Close the open end of a rail beam in a wash hall. The beam is a square steel tube, 430 mm outside, with 12 mm walls and 24 mm outer corner radii. Its length runs level.

Little spray may get in. The beam has no openings along its length, so the air inside has to escape when the end is closed hot, and condensed water must be able to run off instead of filling the tube. No machine part touches this end, and it carries no working load. The closure may not stand outside the tube's four faces, because the rail's fittings pass along them. We use 160 a year.

With no load to carry, the cap only has to cover the end and take a good weld. It is a 10 mm plate of S355, laser cut, the same steel as a welded beam can use throughout.

At 422 mm square it is 4 mm smaller than the tube on each side. That leaves a ledge on the tube's end for a fillet weld, which then stays inside the faces. The plate still overlaps the 12 mm wall by 8 mm. Its corners are rounded to 20 mm to follow the tube's.

One 12 mm hole lies 197 mm below the centre. It lets hot air out during welding and lets the beam breathe later. Its lower edge is level with the tube's floor, so condensed water runs off there too. With the hole only 12 mm higher, water would have to stand that deep before any ran off, which is nearly 5 litres in each metre of beam. Below the hole 8 mm of plate are left.

The part in CadQuery (millimetres):

```python
"""Beam cap. z = 0 lies on the tube's end and z points out of the tube; y is up, so the vent is at the bottom."""

import cadquery as cq

CAP = 10
BEAM = (430, 430, 12, 24)

section = BEAM

cap = (
    cq.Workplane("XY")
    .rect(section[0] - 8, section[1] - 8)
    .extrude(CAP)
    .edges("|Z")
    .fillet(section[3] - 4)
    .faces(">Z")
    .workplane(origin=(0, 0, 0))
    .moveTo(0, section[2] + 6 - section[1] / 2)
    .hole(12)  # vent and drain, its edge level with the tube's floor
)

result = cap
```
